Design the front bumper of a round robot vacuum cleaner. It slides back 4 mm when the robot touches something, and must stop there without tipping.

Datum: robot centre at floor level, y forward, z up, in mm.
- Rear rim, to be matched flush: radius 145, top at z 75. It ends at y 22.5 at z 24, and leans back 0.6 degrees above and below that.
- Body wall behind the bumper: radius 137.5, drawing in to 137 at z 64, 135.3 at z 68.6 and 132.5 at z 71. Openings at x 41 to 79.5 on both sides, z 26 to 31.5, and at both ends, y 24.3 to 48, z 26 to 29.7.
- Fixed upright sleeves, 6 in diameter, at (±72, 104), between flat faces at z 26.8 and 29.7.
- Top panel: a ledge at z 72.6, from a step at radius 123.5 outward to an arc of radius 134 about (0, -3.5).
- Two sensing levers with noses of radius 3 at (±56.8, 127.5), z 27 to 29.5, each pushing outward with 0.75 N.

Collisions carry 0.07 J. Indoor use; 100,000 a year.

The bumper must cover the front, slide on two sleeves and take blows at the end of its travel. I mould it in ABS as one shell, 2.2 mm thick at its lower edge, where the inside radius is 142.8.

A lip reaches in to radius 128, 0.4 mm above the ledge. That leaves 4.5 mm to the panel's step, enough for the travel.

Two tabs, 2.5 mm thick and 12 wide, pass through the wall. Their slots are 6.4 wide and 10 long, so a 6 mm sleeve allows exactly 4 mm and the slot ends are the stops. Between the flat faces each tab has 0.2 mm of play above and below. A short slide at each end runs in the wall's opening and keeps the bumper from tipping.

Tabs and lip both face inward, so slides in the mould form the room between them.

One weak spot: at z 24 the ends stand only 3.97 mm ahead of the rear rim, so they touch it as the slots stop. A blow on one side turns the bumper about the far sleeve: the inside of the near end then meets the ledge's edge when its tab has gone only 2.0 mm, and the end reaches the rim at 2.7 mm, so ledge and rim, not the slot, take the blow. For the slot to stop it, the near end needs 4 x 214 / 144 = 5.9 mm of room: the ends must start 2.5 mm further forward, which gives 6.5 mm, the slides must sit 2 mm further forward, and the ledge must end at radius 130.5 about the robot's centre.

The model, in build123d:

```python
"""Bumper."""

import math
from functools import cache
from build123d import *

DRAFT, FINE_DRAFT = 1, 0.6
PLAY = 0.2


def polar(radius, angle, centre=(0, 0)):
    return centre[0] + radius * math.cos(math.radians(angle)), centre[1] + radius * math.sin(math.radians(angle))


def lean(height, draft=DRAFT):
    return height * math.tan(math.radians(draft))


RADIUS, TOP = 145, 75
SKIRT = 2.2
PANEL_UNDER = 73
BUMPER_LOW, BUMPER_END, BUMPER_LIP_R, BUMPER_TRAVEL, BUMPER_DRAFT = 13, 27, 128, 4, 0.8
BUMPER_CREASES = [(144.3, 65, 10), (141, 72, 2), (134.5, TOP, 2)]
TAB_Z, TAB_T, TAB_W = 27, 2.5, 12  # slotted tabs, and the end slides at the same level
SLEEVE_AT = (72, 104)
SLEEVE_D = 6
SLIDE_X = 129.5
SLIDE_Y = (29, 39)


def outline(*corners):
    """A polygon; a corner's third number is its radius."""
    with BuildSketch() as plan:
        Polygon(*[corner[:2] for corner in corners], align=None)
        for x, y, *radius in corners:
            if radius and radius[0]:
                fillet(plan.vertices().sort_by_distance((x, y, 0))[0], radius[0])
    return plan.sketch


def span(x0, x1, y0, y1, radius=0):
    return outline((x0, y0, radius), (x1, y0, radius), (x1, y1, radius), (x0, y1, radius))


def spots(points, size, radius=0):
    """Circles of a diameter, or rectangles of a width and length, at the points."""
    with BuildSketch() as plan:
        with Locations(*points):
            if not isinstance(size, tuple):
                Circle(size / 2)
            elif radius:
                RectangleRounded(*size, radius)
            else:
                Rectangle(*size)
    return plan.sketch


def disc(diameter, at=(0, 0)):
    return spots([at], diameter)


def link(a, b, width, far_width=None):
    """Two circles and the web between them."""
    ra, rb = width / 2, (far_width or width) / 2
    way = math.degrees(math.atan2(b[1] - a[1], b[0] - a[0]))
    turn = math.degrees(math.acos((ra - rb) / math.dist(a, b)))
    with BuildSketch() as plan:
        with BuildLine():
            near = ThreePointArc(polar(ra, way + turn, a), polar(ra, way + 180, a), polar(ra, way - turn, a))
            far = ThreePointArc(polar(rb, way - turn, b), polar(rb, way, b), polar(rb, way + turn, b))
            Line(near @ 1, far @ 0)
            Line(far @ 1, near @ 0)
        make_face()
    return plan.sketch


def flipped(plan, side=-1):
    """The plan for the left side (-1) or, unchanged, for the right (1)."""
    return plan if side > 0 else Sketch([-face.mirror(Plane.YZ) for face in plan.faces()])


def both(plan):
    return Sketch([*plan.faces(), *flipped(plan).faces()])


def prism(plan, z0, z1, draft=DRAFT):
    """The plan drawn out from z0 to z1; it narrows on the way by the draft."""
    solids = []
    for face in plan.faces():
        solid = Solid.extrude(Pos(0, 0, z0) * face, (0, 0, z1 - z0))
        sides = [side for side in solid.faces() if abs(side.normal_at().Z) < 0.01]
        solids.append(solid.draft(sides, Plane.XY.offset(z0), draft if z1 > z0 else -draft) if draft else solid)
    return Part(solids)


def turned(*profile):
    """A profile of (radius, z) revolved about z."""
    with BuildPart() as round_part:
        revolve(Plane.XZ * outline(*profile), Axis.Z)
    return round_part.part


def pad(plan, z0, z1, draft=DRAFT):
    add(prism(plan, z0, z1, draft))


def pocket(plan, z0, z1, draft=DRAFT):
    add(prism(plan, z0, z1, draft), mode=Mode.SUBTRACT)


def tab_plan():
    x, y = SLEEVE_AT
    return link((x, y), (x, y + 30), TAB_W)


BUMPER_INSIDE = [(134.1, PANEL_UNDER), (139.5, 70.4, 1), (RADIUS - SKIRT - lean(64.4 - BUMPER_LOW, BUMPER_DRAFT), 64.4, 8), (RADIUS - SKIRT, BUMPER_LOW)]


@cache
def make_bumper():
    inner = RADIUS - SKIRT
    with BuildPart() as bumper:
        add(turned((RADIUS, BUMPER_LOW), *BUMPER_CREASES, (BUMPER_LIP_R, TOP, 0.5), (BUMPER_LIP_R, PANEL_UNDER), *BUMPER_INSIDE))
        pocket(span(-200, 200, -200, BUMPER_END - lean(TOP - BUMPER_LOW, FINE_DRAFT)), BUMPER_LOW, TOP, -FINE_DRAFT)
        lip_x = math.sqrt(BUMPER_LIP_R**2 - BUMPER_END**2)  # the lip's corners are round
        corner = outline((lip_x - 3, BUMPER_END - 1), (lip_x + 4, BUMPER_END - 1), (lip_x + 4, BUMPER_END), (lip_x, BUMPER_END, 2.5),
                         (math.sqrt(BUMPER_LIP_R**2 - (BUMPER_END + 5)**2) - 0.02, BUMPER_END + 5))
        pocket(both(corner), PANEL_UNDER, TOP, 0)
        # two tabs, slotted for the sleeves
        x, y = SLEEVE_AT
        slot = link((x, y + PLAY), (x, y + BUMPER_TRAVEL - PLAY), SLEEVE_D + 2 * PLAY)
        pad(both((tab_plan() - slot) & disc(2 * inner + 1)), TAB_Z, TAB_Z + TAB_T, 0)
        pad(both(span(SLIDE_X, RADIUS, *SLIDE_Y, 2) & disc(2 * inner + 1)), TAB_Z, TAB_Z + TAB_T, 0)  # the slides at its ends
    return bumper.part


result = make_bumper()
```
